A rear linkage is raised by a tube that turns across the back of the vehicle. Please design the fixed pin inside it.

From the middle, the two cheeks that hold the pin stand from 262 to 282 on each side, with reamed 40 mm seats. The tube turns on two greased bronze bushes of 40 mm bore, each from 216.5 to 261.5. A cap on each cheek's outer face takes an M12 bolt on the pin's axis; the caps are screwed to the cheeks. The pin is pushed in from the left through everything.

The actuator can load the tube with 15 kN, 218 to the left of the middle. The tube swings 75 degrees, slowly, in rain and road dirt. One per vehicle, 100 a year.

The bushes want a hard, smooth surface, so I start from hardened shaft steel ground to 39.95 mm. That leaves 0.05 mm for grease and lets the pin slide through both cheeks by hand.

The left bush takes nearly all the load: 15 × 457 / 478 = 14.3 kN. Over 40 × 45 mm that is 8 MPa on the bronze. The bush's middle lies 33 mm from the cheek's, so the pin bends with about 440 N m, or 71 MPa. A solid pin of one diameter carries this easily and needs no shoulders.

At 564 mm it ends flush with the cheeks' outer faces. Each end is turned, chamfered by 1 mm to find the bores, and tapped M12 to a depth of 28 mm. The bolts then clamp the pin between its caps, which keeps it from turning or creeping out.

CAD program (build123d, mm):

```python
"""Lift pin. It lies along Z, with its right end at z = 0; the brief's middle is at z = 282."""

import math
from build123d import *

PIN_D = 40
PIN_PLAY = 0.05
CHEEK_X = 262
CHEEK_T = 20


def polar(r, degrees, about=(0, 0)):
    return about[0] + r * math.cos(math.radians(degrees)), about[1] + r * math.sin(math.radians(degrees))


def heading(a, b):
    return math.degrees(math.atan2(b[1] - a[1], b[0] - a[0]))


def outline(corners, mode=Mode.ADD):
    """A polygon in the open sketch; a corner (x, y, r) is rounded."""
    face = Face(Wire.make_polygon([c[:2] for c in corners]))
    for x, y, r in (c for c in corners if len(c) == 3):
        face = face.fillet_2d(r, [face.vertices().sort_by_distance((x, y, 0))[0]])
    add(face, mode=mode)


def drill(plane, points, d, depth):
    """Holes into the open part, down from a plane."""
    with BuildSketch(plane) as sketch:
        with Locations(*points):
            Circle(d / 2)
    extrude(sketch.sketch, amount=-depth, mode=Mode.SUBTRACT)


def half_section(corners):
    """(r, z) corners as a sketch to revolve about Z."""
    with BuildSketch(Plane.XZ) as sketch:
        outline(corners)
    return sketch.sketch


def lead_ins(corners):
    """Chamfers each corner (r, z, c) of a turned section by c."""
    out = []
    for k, p in enumerate(corners):
        if len(p) == 2:
            out.append(p)
        else:
            out += [polar(p[2], heading(p, q), p) for q in (corners[k - 1], corners[(k + 1) % len(corners)])]
    return half_section(out)


def level(w):
    return Plane.XY.offset(w)


PIN_THREAD_L, LIFT_PIN_L = 28, 2 * (CHEEK_X + CHEEK_T)


def pin_section(length):
    r = (PIN_D - PIN_PLAY) / 2
    return lead_ins([(0, 0), (r, 0, 1), (r, length, 1), (0, length)])


length = LIFT_PIN_L

with BuildPart() as part:
    revolve(pin_section(length))
    for z in (PIN_THREAD_L, length):
        drill(level(z), [(0, 0)], 12, PIN_THREAD_L)

result = part.part
```
